- This back wall of a bench chiller lets out 300 m³/h of warm air, holds the hose ports and mains inlet, and passes the lifting load into the case. No finger may get in.
- Datum: x back from the unit's front face, y left from the middle, z up from the bench.
- Base: floor top z 21.5, M4 screws from below at x 340, y ±58, ±87.5; side walls' inner faces y ±109.8; M4 cover screws through them at x 342, z 48.
- Cover: underside z 371, rear edge x 360.
- Ports at (y, z) (-34, 354) and (11, 354), in bushes with 17.8 spigots and 26 collars.
- Snap-in C14 inlet at (80, 96): body 27.2 wide, 31.2 high; rim 32×35.
- Handle brackets outside each side, on M5 studs at (x, z) (342, 197), (342, 221). Each takes 525 N up at x 388. The studs also pass the shelf's 1.5 mm steel walls, outer faces y ±108.2.
- Quantity: 2,000 yearly.

The air needs a large open area that no finger can enter. The panel therefore has 2,148 holes of 3.5 mm at 5 mm pitch, 207 cm² in all, and 300 m³/h leaves at 0.083 / 0.0207 = 4 m/s. A turret punch makes them with standard tools, where a laser would have to pierce and trace each one. The webs are 1.5 mm, wider than the 1.2 mm sheet is thick, so they survive punching.

Stainless 304 stands the drips at the ports without paint. The holes above the inlet stop 10 mm short of its rim.

The sheet is folded into a shallow tray 219.2 mm wide, with 0.2 mm of play a side in the base. The side and foot flanges are 26 mm deep, to carry the studs and screws. Each bracket's moment puts 525 × 46 / 24 = 1,006 N on a stud, and with its 262 N share of the lift 1,040 N. If this flange bears it alone, that is 1,040 / (5 × 1.2) = 173 MPa, under 304's yield of 210.

The part in CadQuery (millimetres):

```python
"""Rear panel. Here x = 0 is its outer face, 359 behind the unit's front face; y and z are the unit's."""

from math import cos, radians, sqrt
import cadquery as cq

UP = (0, 0, 1)
DOWN = (0, 0, -1)
FORE = (-1, 0, 0)
SIDES = (-1, 1)
M4_CLINCH = 5.4
DEPTH = 360
HALF = 112.5
FLOOR = 20
TOP = 372
SKIN, SHEET, REAR_T = 1, 1.5, 1.2
PLAY = 0.2  # a side, between folded pieces that nest
INNER = HALF - SKIN - PLAY
REAR, REAR_HALF, REAR_FLANGE = DEPTH - 1, INNER - SHEET - PLAY, 26
DECK = FLOOR + SHEET
REAR_SCREW = (342, 48)
FOOT_X, FOOT_Y = (20, 340), 87.5
CHASSIS_Y = 58
BRACKET_STUDS = [(342, 197), (342, 221)]
VENT_D, VENT_PITCH, VENT_TOP, VENT_COLUMNS, VENT_ROWS = 3.5, 5, 330, 45, 50
VENT_SHORT_FROM, VENT_SHORT_ROWS = 35, 42
INLET, INLET_CUT = (80, 96), (27.4, 31.4)  # IEC 60320 C14 with fuse drawer
PORT_Y = (-34, 11)
PORT_Z = 354
BUSH_HOLE = 18


def vent_columns():
    """The rear perforation, 60 degrees staggered: y, top z and number of holes of each column."""
    return [((i - VENT_COLUMNS // 2) * VENT_PITCH * cos(radians(30)), VENT_TOP - i % 2 * VENT_PITCH / 2,
             (VENT_ROWS if i < VENT_SHORT_FROM else VENT_SHORT_ROWS) - i % 2) for i in range(VENT_COLUMNS)]


def flange(middle, out, up, length, height, t, radius=None):
    """A square bend with its leg; middle lies on the sharp outer corner. The outer radius is 2 t unless given."""
    r = radius or 2 * t
    outer, inner = r / sqrt(2), (r - t) / sqrt(2)
    return (
        cq.Workplane(cq.Plane(middle, out, cq.Vector(*out).cross(cq.Vector(*up))))
        .moveTo(0, r)
        .threePointArc((-r + outer, r - outer), (-r, 0))
        .lineTo(-r, t)
        .threePointArc((-r + inner, r - inner), (-t, r))
        .lineTo(-t, height)
        .lineTo(0, height)
        .close()
        .extrude(length / 2, both=True)
    )


def rear_tray():
    t, head = REAR_T, TOP - SKIN - 0.5
    width, height, middle = 2 * REAR_HALF - 4 * t, head - DECK - 4 * t, (head + DECK) / 2
    centre = (0, 0, middle)
    panel = (
        cq.Workplane("YZ", origin=centre).rect(width, height - 2 * t).extrude(-t)
        .union(cq.Workplane("YZ", origin=centre).rect(width - 2 * t, height).extrude(-t))
        .copyWorkplane(cq.Workplane("YZ"))
        .pushPoints([(y, PORT_Z) for y in PORT_Y]).circle(BUSH_HOLE / 2).cutBlind(-t)
        .copyWorkplane(cq.Workplane("YZ"))
        .pushPoints([INLET]).rect(*INLET_CUT).cutBlind(-t)
        .union(flange((0, 0, head), UP, FORE, width - 2 * t, 10, t))
        .union(flange((0, 0, DECK), DOWN, FORE, width - 2 * t, REAR_FLANGE, t))
    )
    for s in SIDES:
        panel = panel.union(flange((0, s * REAR_HALF, middle), (0, s, 0), FORE, height - 2 * t, REAR_FLANGE, t))
    return (
        panel
        .copyWorkplane(cq.Workplane("XZ"))
        .pushPoints([(x - REAR, z) for x, z in BRACKET_STUDS + [REAR_SCREW]])
        .circle(M4_CLINCH / 2).cutBlind(HALF, both=True)
        .copyWorkplane(cq.Workplane("XY", origin=(0, 0, DECK)))
        .pushPoints([(FOOT_X[1] - REAR, s * y) for y in (FOOT_Y, CHASSIS_Y) for s in SIDES])
        .circle(M4_CLINCH / 2).cutBlind(t)
    )


result = (
    rear_tray()
    .copyWorkplane(cq.Workplane("YZ"))
    .pushPoints([(y, z - i * VENT_PITCH) for y, z, count in vent_columns() for i in range(count)])
    .circle(VENT_D / 2).cutBlind(-2 * REAR_T)
)
```
